Eight of these per lifter, 1,600 a year, each hang a suction cup from a 28 mm steel ball and bring the vacuum to it. The ball's neck is 14 mm thick, and above it a 20 mm collar begins 23 mm over the ball's centre; stud and collar are fitted from below. The cup must tilt 14° every way.

The cup's top lies 19 mm below the ball's centre. It has four 12 mm metal posts on a 25 mm radius with M6 screws coming up through them, and between them a rubber face, 76 mm across, with four air holes on a 23 mm radius, midway between the posts: one is used, and the socket's underside must close the other three. An acetal seat, 27.8 mm in diameter and 9 mm high, supports the ball from below. A hose tail with an R1/4 thread enters from the side. The pull is 740 N, or 1.23 kN in the proof test.

Everything but the holes is round, so the socket is turned from free-cutting steel bar; its screw holes and port are drilled in a jig.

The ball room is 28.2 mm wide, open below, and closes above to a 21.5 mm mouth. The 20 mm collar passes through, but the ball cannot. It bears on a ring of about 250 mm², so the proof load gives 5 MPa. The mouth ends 14 mm over the ball's centre, where the neck touches it at just over 14° of tilt.

A flange 68 mm wide and 18 mm high holds the threads. The Rp1/4 port runs in radially at its mid-height and stops beside the ball room. A 7 mm hole from below, on the 23 mm radius, meets it, so air bypasses the ball and no moving seal is needed. The M6 threads lie at 45° to the port, clear of it. Above the flange, a 38 mm boss surrounds the mouth.

CAD program (build123d, mm):

```python
"""Swivel socket. Hangs the cup on the ball; the hose port passes beside the ball's room."""

from math import cos, radians, sin, sqrt
from build123d import *

R14 = (13.157, 1.337)
R14_CORE = 11.6
BALL_ROOM, MOUTH_D = 28.2, 21.5
SOCKET_D, SOCKET_H, SOCKET_BOSS, SOCKET_UNDER, SOCKET_OVER = 68, 18, 38, 19, 14
CUP_SCREW_R, CUP_TAP_L, CUP_DRILL_L, AIR_R, AIR_D, PORT_DEPTH, PORT_TAP_L = 25, 11, 14, 23, 7, 13, 10.5
X = Vector(1, 0, 0)
Z = Vector(0, 0, 1)


def half_section(points):
    """(radius, height) corners of a piece that is round about Z."""
    with BuildSketch(Plane.XZ) as section:
        with BuildLine():
            Polyline(*points, close=True)
        make_face()
    return section.sketch


def facing(at, way, x=None):
    """The place that puts a piece's origin at a point and its Z along a direction."""
    return Location(Plane(origin=at, z_dir=way, x_dir=x))


CUP_SCREWS = [(CUP_SCREW_R * cos(radians(a)), CUP_SCREW_R * sin(radians(a))) for a in range(45, 360, 90)]
MOUTH_Z = sqrt((BALL_ROOM / 2) ** 2 - (MOUTH_D / 2) ** 2)
FLANGE_TOP, PORT_Z = SOCKET_H - SOCKET_UNDER, SOCKET_H / 2 - SOCKET_UNDER


def drilled(at, way, d, depth, thread=0, thread_depth=0):
    """A blind hole with the point of a 118 degree drill, and its thread."""
    mouth = [(thread / 2, 0), (thread / 2, thread_depth), (d / 2, thread_depth)] if thread else [(d / 2, 0)]
    profile = half_section([(0, 0), *mouth, (d / 2, depth), (0, depth + 0.3 * d)])
    return Solid.revolve(profile.face(), 360, Axis.Z).moved(facing(at, way))


rim, boss, room = SOCKET_D / 2, SOCKET_BOSS / 2, BALL_ROOM / 2
with BuildPart() as socket:
    with BuildSketch(Plane.XZ):
        with BuildLine():
            Polyline((room, 0), (room, 0.5 - SOCKET_UNDER), (room + 0.5, -SOCKET_UNDER), (rim - 0.5, -SOCKET_UNDER), (rim, 0.5 - SOCKET_UNDER),
                     (rim, FLANGE_TOP - 1.5), (rim - 1.5, FLANGE_TOP), (boss, FLANGE_TOP), (boss, SOCKET_OVER - 2), (boss - 2, SOCKET_OVER),
                     (MOUTH_D / 2, SOCKET_OVER), (MOUTH_D / 2, MOUTH_Z))
            RadiusArc((MOUTH_D / 2, MOUTH_Z), (room, 0), room)
        make_face()
    revolve(axis=Axis.Z)
    add([drilled((x, y, -SOCKET_UNDER), Z, 5, CUP_DRILL_L, 6, CUP_TAP_L) for x, y in CUP_SCREWS], mode=Mode.SUBTRACT)
    add(drilled((rim, 0, PORT_Z), -X, R14_CORE, PORT_DEPTH, R14[0], PORT_TAP_L), mode=Mode.SUBTRACT)
    add(drilled((AIR_R, 0, -SOCKET_UNDER), Z, AIR_D, SOCKET_H / 2), mode=Mode.SUBTRACT)

result = socket.part
```
